Behind a pilot's right shoulder, this section of a glued seat shell hides a metal hoop and lets a 50 mm harness belt through to it. It spans z = 1,020 to 1,268 mm above the floor and ends at the centre line, y = 0, with another section glued on at each of these three faces; the back is about 240 mm half-wide at the bottom and 122 mm at the top. The hoop's leg fills x = −325 to −275 mm (x forward), its middle going from y = −96 mm at the bottom to −83 mm at the top, and has an eye on its inner side at z = 1,164 mm, which must be reached by hand to clip the belt in. The eye takes the belt's pull, the shell only the pilot's leaning back; two are needed a year.

Since the hoop takes the belt, the shell can be light: a hollow PA12 section with a 2.5 mm skin on both faces, printed upright and painted. Ribs 3 mm thick and 12 mm high run round the inside at the three joints; where the front skin bulges forward at the side, the bottom one grows to nearly 40 mm, as its inner edge runs straight on. They give the glue its area and leave the middle open for the hoop's leg.

The belt passes the front skin through a slot 62 mm long and 18 mm wide, which leaves room for a 50 mm belt to shift. It is centred at y = −90 mm and z = 1,164 mm, level with the eye. It slopes by 25 degrees, falling outward as a shoulder does, so that the belt lies flat.

Clipping in needs a hand behind the hoop. The rear skin therefore has an opening 84 mm wide and 90 mm high at the same height. I centre it at y = −62 mm, nearer the middle than the slot, because the eye is on the leg's inner side. Corners of 25 mm keep the thin skin from tearing there.

The model, in FreeCAD:

```python
"""Upper back right."""

import math
import FreeCAD as App
import Part
from FreeCAD import Vector

BAR = 40
TOP_CROSS_X = (-255, -100)
HOOP_D = 50
HOOP_FACE = TOP_CROSS_X[0] - BAR / 2
HOOP_X = HOOP_FACE - HOOP_D / 2
SEAT_WALL = 2.5
SEAT_RIB_H, SEAT_RIB_T = 12, 3
BACK = [(400, -590, -190, -70, 272), (590, -516, -200, -92, 272), (660, -478, -203, -102, 270), (720, -447, -206, -114, 268),
        (780, -426, -210, -128, 263), (970, -394, -228, -190, 243),
        (1130, -372, -246, -226, 229), (1195, -366, -251, -234, 214), (1232, -365, -253, -242, 160), (1268, -365, -254, -248, 122),
        (1400, -365, -256, -251, 114), (1480, -362, -261, -257, 105),
        (1540, -350, -270, -267, 84), (1580, -332, -286, -284, 44)]  # z, rear, backrest, front of the bolsters, half width
SEAMS_Z = (767, 1020, 1268)
SHOULDER_SLOT = (90, 1164, 62, 18, 25)
HAND_HOLE = (62, 84, 90)  # in the rear skin, to reach a shoulder eye: place, width, height


def block(xs, ys, zs):
    return Part.makeBox(xs[1] - xs[0], ys[1] - ys[0], zs[1] - zs[0], Vector(xs[0], ys[0], zs[0]))


def evenly(rows, count):
    """Rows at even steps, on curves that pass through the given ones and never overshoot them."""
    pairs = list(zip(rows, rows[1:]))
    steps = [math.hypot(b[0] - a[0], max(abs(v - u) for u, v in zip(a[1:], b[1:]))) for a, b in pairs]
    rates = [[(v - u) / h for u, v in zip(a, b)] for (a, b), h in zip(pairs, steps)]
    slopes = [rates[0], *([2 * p * q / (p + q) if p * q > 0 else 0 for p, q in zip(a, b)] for a, b in zip(rates, rates[1:])), rates[-1]]
    out = []
    for i in range(count):
        s, k = i * sum(steps) / (count - 1), 0
        while k < len(steps) - 1 and s > steps[k]:
            s, k = s - steps[k], k + 1
        t, h = s / steps[k], steps[k]
        out.append([(1 + 2 * t) * (1 - t) ** 2 * a + t * (1 - t) ** 2 * h * p + t * t * (3 - 2 * t) * b + t * t * (t - 1) * h * q
                    for a, b, p, q in zip(rows[k], rows[k + 1], slopes[k], slopes[k + 1])])
    return out


def edge_normals(corners):
    return [Vector(a.y - b.y, b.x - a.x, 0).normalize() for a, b in zip(corners, corners[1:] + corners[:1])]


def inset(corners, depths):
    """An anticlockwise polygon with each edge moved inward by its own depth."""
    normals, out = edge_normals(corners), []
    for k, corner in enumerate(corners):
        m, n, a, b = normals[k - 1], normals[k], depths[k - 1], depths[k]
        cross = m.x * n.y - m.y * n.x
        out.append(corner + Vector((a * n.y - b * m.y) / cross, (b * m.x - a * n.x) / cross, 0))
    return out


def blended(corners, reach):
    """A closed wire round a polygon whose corners are blended over that reach."""
    bends = []
    for k, corner in enumerate(corners):
        ends = []
        for other in (corners[k - 1], corners[(k + 1) % len(corners)]):
            way = other - corner
            ends.append(corner + way * (reach / math.hypot(way.Length, reach / 0.46)))
        bends.append((ends[0], corner, ends[1]))
    edges = []
    for bend, following in zip(bends, bends[1:] + bends[:1]):
        curve = Part.BezierCurve()
        curve.setPoles(list(bend))
        edges += [curve.toShape(), Part.LineSegment(bend[2], following[0]).toShape()]
    return Part.Wire(edges)


def lofted(polygons, reach, wall, rib):
    """A smooth solid through level polygons, or the room inside its wall and ribs."""
    wires = []
    for k, corners in enumerate(polygons):
        low, high = polygons[max(k - 1, 0)], polygons[min(k + 1, len(polygons) - 1)]
        rise = high[0].z - low[0].z
        slopes = [(b - a).dot(n) / rise for a, b, n in zip(low, high, edge_normals(corners))]
        inner = inset(corners, [wall * math.hypot(1, slope) + rib for slope in slopes])
        wires.append(blended(inner, max(reach - wall - rib, 6)))
    return Part.makeLoft(wires, True, False, False, 8)


def backrest(wall=0.0, rib=0.0):
    rows, polygons = evenly(BACK, 40), []
    if rib:
        rows = [row for row in rows if row[0] < SEAMS_Z[2] + 80]
    rows[-1][0] -= wall
    for z, rear, face, bolster, w in rows:
        half = [(face, 0.5 * w), (bolster, 0.8 * w), (bolster - 0.03 * w, w), (rear + 0.17 * w, w), (rear, 0.7 * w)]
        if rib:
            half = [(face, w), *half[3:]]
        polygons.append([Vector(x, -y, z) for x, y in reversed(half)] + [Vector(x, y, z) for x, y in half])
    return lofted(polygons, 36, wall, rib)


def seat_section(xs, ys, zs):
    """What lies in that box, with a rib at each cut."""
    section = backrest().common(block(xs, ys, zs))
    room = block(*[(a + SEAT_RIB_T, b - SEAT_RIB_T) for a, b in (xs, ys, zs)])
    section = section.cut(backrest(SEAT_WALL).common(room))
    return section.cut(backrest(SEAT_WALL, SEAT_RIB_H))


def shoulder_slot():
    y, z, length, width, slope = SHOULDER_SLOT
    r = width / 2
    a = length / 2 - r
    wire = Part.Wire([
        Part.LineSegment(Vector(0, -a, -r), Vector(0, a, -r)).toShape(),
        Part.Arc(Vector(0, a, -r), Vector(0, a + r, 0), Vector(0, a, r)).toShape(),
        Part.LineSegment(Vector(0, a, r), Vector(0, -a, r)).toShape(),
        Part.Arc(Vector(0, -a, r), Vector(0, -a - r, 0), Vector(0, -a, -r)).toShape(),
    ])
    slot = Part.Face(wire).extrude(Vector(60, 0, 0))
    slot.Placement = App.Placement(Vector(-270, -y, z), App.Rotation(Vector(1, 0, 0), slope))
    return slot


def hand_hole():
    y, width, height = HAND_HOLE
    x, z = HOOP_X - HOOP_D / 2, SHOULDER_SLOT[1]
    hole = block((x - 80, x), (-y - width / 2, -y + width / 2), (z - height / 2, z + height / 2))
    return hole.makeFillet(25, [e for e in hole.Edges if e.BoundBox.XLength > 1])


def make_upper_back_right():
    back = seat_section((-700, 0), (-500, 0), SEAMS_Z[1:])
    return back.cut(shoulder_slot()).cut(hand_hole())


result = make_upper_back_right()
Part.show(result)
```
